A reach stacker needs weight low down behind its load axle, and five equal pieces of it lie in a stack under the battery. The bay is 840 mm wide and 235 mm deep, the whole stack may be 125 mm high, the battery on top has 15 mm of air over it, and two M16 bolts rise through the stack, 380 mm to each side of the middle and 117 mm behind the front wall. Each piece must weigh at least 32 kg and is lowered in from above; 1,000 are needed a year.

Only mass counts here, so I use the plainest plate, S235, laser cut and painted. Cast iron would need a pattern and is lighter for its volume, and height is what the bay lacks.

Five plates of 25 mm use all of the 125 mm. That is by nominal size: rolled plate can come out a good millimetre thicker, and with the paint five may stand some 7 mm too high. The battery then rises by as much and keeps 8 of its 15 mm of air. At 820 x 215 mm each weighs 34 kg, over the 32 asked. That leaves 10 mm all round, so a plate on slings goes down without jamming against the welded walls. The corners are rounded by 20 mm to clear the welds in the bay's corners. The lowest plate must also clear the welds along the foot of the walls: on walls 20 to 25 mm thick a fillet reaches 6 to 8 mm out. A plate 225 mm deep would weigh 36 kg, but with only 5 mm front and back it would ride on them.

Two 17.5 mm holes take the M16 bolts with enough room for five plates that don't lie exactly on one another.

The part in CadQuery (millimetres):

```python
"""Ballast plate, from its underside up; its origin lies midway between the two bolts.

The y stations below are the truck's, in which the bay begins at the front wall's face, y = 625.
"""

import cadquery as cq

SIDES = (-1, 1)
CLEAR = {3: 3.4, 4: 4.5, 5: 5.5, 6: 6.6, 8: 9, 10: 11, 12: 13.5, 16: 17.5, 20: 22}
PLATE = 25
BALLAST_HALF = 410
BALLAST_Y = (635, 850)  # 10 from either wall, clear of the welds along its foot
BALLAST_BOLTS = [(s * 380, 742) for s in SIDES]
BATTERY_Y = 742

bolt_hole = CLEAR[16]

plate = (
    cq.Workplane("XY")
    .center(0, sum(BALLAST_Y) / 2 - BATTERY_Y)
    .rect(2 * BALLAST_HALF, BALLAST_Y[1] - BALLAST_Y[0])
    .extrude(PLATE)
    .edges("|Z")
    .fillet(20)
)

holes = (
    cq.Workplane("XY")
    .pushPoints([(x, y - BATTERY_Y) for x, y in BALLAST_BOLTS])
    .circle(bolt_hole / 2)
    .extrude(PLATE)
)

result = plate.cut(holes)
```
